Two identical pistons face each other in the cross bore of a pneumatic gripper. Air between them drives them apart, and each pushes one jaw's tail. Distances run outward from the bore's middle.

- Bore: oval, 20 x 12 mm, unbroken up to 8.8 mm from the middle. The seal must stay inside that at full stroke.
- Stroke 3.52 mm; a spring on the jaws returns the pistons until they meet.
- Air enters at the middle through a 2.6 mm hole in one end of the oval. At least 1 mm must stay open between the pistons.
- Cup seal: 2.5 mm high, working in a 2 mm gap between bore and piston.
- Jaw tail: flat steel, 6.5 mm thick, lying along the oval's long axis. Its face lies at 9.5 mm at rest and tilts 11.1° over the stroke.
- Force: 167 N at 8 bar. Greased, in misty air.
- 3,000 a year.

Free-cutting C360 brass suits a small piece with a groove all round, and slides well on the greased aluminium bore. It is milled in two set-ups: skirt, groove and flange first, then the crown.

From the middle outward come a 0.6 mm boss, a 1.2 mm flange, a 2.8 mm groove and a 2.6 mm skirt. Two bosses touching leave 1.2 mm for the air. The groove ends at 4.6 mm, so at full stroke the seal's heel is at 8.12 mm, still 0.68 mm inside the unbroken bore. Skirt and flange are 0.08 mm smaller than the bore.

The tail tilts as it is pushed, and a flat crown would bear on one edge. The crown is therefore a ridge of 4 mm radius across the full 6.5 mm of the tail. It touches along a line at every angle and carries 167 / 6.5 = 26 N/mm. The oval keeps the ridge in line with the tail.

The model, in build123d:

```python
"""Piston."""

from build123d import *

EDGE_BREAK = 0.3
BORE_L = 20
BORE_W = 12
LAND_Y = 9.5
JAW_T = 6.5
PISTON_PLAY = 0.08
BOSS_D, BOSS_H, FLANGE_T = 6, 0.6, 1.2
GROOVE_W, GROOVE_DEPTH = 2.8, 2
CROWN_R, CROWN_H = 4, 2.3
GROOVE_FROM = BOSS_H + FLANGE_T
GROOVE_TO = GROOVE_FROM + GROOVE_W
SKIRT_TO = LAND_Y - CROWN_H
ON_BASE = (Align.CENTER, Align.CENTER, Align.MIN)

with BuildPart() as piston:
    # Skirt, which guides
    with BuildSketch(Plane.XY.offset(GROOVE_TO)):
        SlotOverall(BORE_L - PISTON_PLAY, BORE_W - PISTON_PLAY)
    extrude(amount=SKIRT_TO - GROOVE_TO)
    chamfer(piston.edges().group_by(Axis.Z)[-1], EDGE_BREAK)
    # Crown, which bears on the jaw's tail
    with BuildSketch(Plane.XZ):
        with Locations((0, LAND_Y - CROWN_R)):
            Circle(CROWN_R)
        split(bisect_by=Plane.XZ.offset(-SKIRT_TO), keep=Keep.BOTTOM)
    extrude(amount=JAW_T / 2, both=True)
    # Root of the seal groove, and the flange that keeps the seal on
    with BuildSketch(Plane.XY.offset(GROOVE_FROM)):
        SlotOverall(BORE_L - 2 * GROOVE_DEPTH, BORE_W - 2 * GROOVE_DEPTH)
    extrude(amount=GROOVE_W)
    with BuildSketch(Plane.XY.offset(BOSS_H)):
        SlotOverall(BORE_L - PISTON_PLAY, BORE_W - PISTON_PLAY)
    extrude(amount=FLANGE_T)
    chamfer(piston.edges().group_by(Axis.Z)[0], EDGE_BREAK)
    # Boss, which keeps the air inlet clear
    Cylinder(BOSS_D / 2, BOSS_H, align=ON_BASE)

result = piston.part
```
